Please design the cover round the fixed foot of a bench robot. Heights are from the bench, radii from the turning axis.

It stands on the base plate at height 20, where screws come up through four 3.4 mm holes on a 186 circle, at 45° to the arm. It is lowered over a frame of 170 diameter that ends at 136. The turning column starts at 161.5 with a radius of 116.5, and the two should look like one body.

At the rear it carries a connector plate, 47 × 75 and 3 thick, with its back at 105 from the axis and its centre at 92. Four M3 screws hold the plate at ±18 and ±32 from that centre. An M23 socket at 82 and a 16 mm push button at 114 stick through behind it; the socket's screw tips stand proud on a 29 circle.

A motor inside must lose its heat, but no finger may get in. A straight 8 mm key must reach the bench bolts on a 245 circle. Expect knocks. 100 a year.

Vents, screw bosses and a recess on one barrel-shaped shell would need a mould with several slides. For 100 a year I print it in PA12 and paint it.

The wall is 3 mm. The radius grows from 100 at the foot to 117.5 at height 130 and ends at 116.5, 1 mm below the column. That belly is as wide as the bolts allow: the key clears it by about 0.4 mm.

A flange at the foot has a 176 bore, which passes the frame with 3 mm all round. Four 7 mm bosses on it have 2.3 pilot holes for 2.9 tapping screws.

The connector plate lies in a recess of 48 × 76. Its floor has two 22 mm holes for socket and button, clearance for the screw tips, and four 4 mm holes for M3 inserts, since plastic threads would wear when the plate is removed.

Each side has sixteen 9 mm square vents, too small for a finger.

The part in build123d (millimetres):

```python
"""Base cover."""

import math
from build123d import *

WALL = 3  # large covers
PLATE_H = 20
J1_SEAM_Z, J1_GAP = 161, 1
BASE_LINE = [(100, PLATE_H), (107, 47), (115, 88), (117.5, 130), (116.5, J1_SEAM_Z - J1_GAP / 2)]  # radius, z
VENT_W, VENT_R, VENT_PITCH, VENT_Z, VENT_ROWS = 9, 3, 15.5, 86, 4
PANEL_X, PANEL_W, PANEL_H, PANEL_Z, PANEL_UP = 105, 48, 76, 82, 10  # recess of the connector plate, the socket's height
RELEASE_UP = 32  # the button that lifts the brakes, above the socket
FIXED_D = 170
BASE_COVER_PCD = 186
CUT = Mode.SUBTRACT
X, Y, Z = Vector(1, 0, 0), Vector(0, 1, 0), Vector(0, 0, 1)
SIDES = (-1, 1)
FAR = 400


def polar(r, angle, centre=(0, 0)):
    return centre[0] + r * math.cos(math.radians(angle)), centre[1] + r * math.sin(math.radians(angle))


def circle_of(pcd, count, start=0):
    return [polar(pcd / 2, start + 360 * k / count) for k in range(count)]


def closed(runs):
    """A face from arcs (start, middle, end) and corners (point,), with straight lines between them."""
    edges = []
    for run, following in zip(runs, runs[1:] + runs[:1]):
        if len(run) == 3:
            edges.append(Edge.make_three_point_arc(*run))
        if (following[0] - run[-1]).length > 1e-6:
            edges.append(Edge.make_line(run[-1], following[0]))
    return Face(Wire(edges))


def outline(*corners):
    """A sketch through corners (x, y) or (x, y, radius)."""
    points, runs = [Vector(*c[:2]) for c in corners], []
    for k, (corner, p) in enumerate(zip(corners, points)):
        if len(corner) == 2 or not corner[2]:
            runs.append((p,))
            continue
        a, b = (points[k - 1] - p).normalized(), (points[(k + 1) % len(points)] - p).normalized()
        half, r = math.acos(a.dot(b)) / 2, corner[2]
        runs.append((p + a * (r / math.tan(half)), p + (a + b).normalized() * (r / math.sin(half) - r), p + b * (r / math.tan(half))))
    return closed(runs)


def oblong(w, h, r=0, at=(0, 0)):
    return outline(*[(at[0] + i * w / 2, at[1] + j * h / 2, r) for i, j in ((1, -1), (1, 1), (-1, 1), (-1, -1))])


def upright(sketch, z0, z1):
    """A plan (x, y) drawn out along z."""
    return Solid.extrude(Pos(0, 0, z0) * sketch, Z * (z1 - z0))


def across(sketch, y0, y1):
    """A side view (x, z) drawn out along y."""
    return Solid.extrude(Pos(0, y0, 0) * (Plane.XZ * sketch), Y * (y1 - y0))


def lengthwise(sketch, x0, x1):
    """An end view (y, z) drawn out along x."""
    return Solid.extrude(Pos(x0, 0, 0) * (Plane.YZ * sketch), X * (x1 - x0))


def block(xs, ys, zs):
    return Solid.make_box(*(abs(b - a) for a, b in (xs, ys, zs)), Plane((min(xs), min(ys), min(zs))))


def rod(d, at, way, length):
    return Solid.make_cylinder(d / 2, length, Plane(at, z_dir=way))


def revolved(sketch):
    """A half section (radius, z) turned about z."""
    return Solid.revolve(Plane.XZ * sketch, 360, Axis.Z)


def vase(line, less=0, past=0):
    """The solid inside a smooth line of (radius, z)."""
    curve = Edge.make_spline([Vector(r - less, z) for r, z in line])
    (r0, z0), (r1, z1) = line[0], line[-1]
    rim = [(r1 - less, z1), *[(r1 - less, z1 + past)] * bool(past), (0, z1 + past), (0, z0 - past), *[(r0 - less, z0 - past)] * bool(past), (r0 - less, z0)]
    return revolved(Face(Wire([curve, *(Edge.make_line(p, q) for p, q in zip(rim, rim[1:]))])))


def one(shape):
    """The solid that a boolean leaves."""
    return max(shape.solids(), key=lambda s: s.volume)


SOCKET_SCREWS = circle_of(29, 4, 45)
BASE_COVER_SPOTS = circle_of(BASE_COVER_PCD, 4, 45)
PANEL_SCREWS = [(i * (PANEL_W / 2 - 6), PANEL_UP + j * (PANEL_H / 2 - 6)) for i in SIDES for j in SIDES]
PILOT = 2.3  # for a tapping screw of 2.9
INSERT_D = 4
COVER_FLANGE_D = FIXED_D + 6


def base_cover_room():
    """The hollow above the bottom flange, less the bosses on that and the back of the connector's recess."""
    back = upright(oblong(40, PANEL_W + 2 * WALL, 0, (PANEL_X - WALL + 20, 0)), PLATE_H, PANEL_Z + PANEL_UP + PANEL_H / 2 + WALL)
    bosses = [rod(7, (*p, PLATE_H), Z, 12) for p in BASE_COVER_SPOTS]
    return one(vase(BASE_LINE, WALL, 1).cut(block((-FAR, FAR), (-FAR, FAR), (0, PLATE_H + WALL)), back, *bosses))


def panel_recess():
    return one(lengthwise(oblong(PANEL_W, PANEL_H, 5.5, (0, PANEL_Z + PANEL_UP)), PANEL_X, FAR).fuse(
        *(rod(d, (PANEL_X, y, PANEL_Z + z), -X, 2 * WALL) for d, spots in ((22, [(0, 0), (0, RELEASE_UP)]), (7, SOCKET_SCREWS), (INSERT_D, PANEL_SCREWS)) for y, z in spots)))


def base_vents():
    grid = [(k - (VENT_ROWS - 1) / 2) * VENT_PITCH for k in range(VENT_ROWS)]
    return [across(oblong(VENT_W, VENT_W, VENT_R, (x, VENT_Z + z)), -FAR / 2, FAR / 2) for x in grid for z in grid]  # the same grid on the far side


def base_cover_bores():
    return [rod(COVER_FLANGE_D, (0, 0, PLATE_H), Z, WALL), *(rod(PILOT, (*p, PLATE_H), Z, 12) for p in BASE_COVER_SPOTS)]


with BuildPart() as cover:
    add(vase(BASE_LINE))
    add(base_cover_room(), mode=CUT)
    add([panel_recess(), *base_vents(), *base_cover_bores()], mode=CUT)

result = cover.part
```
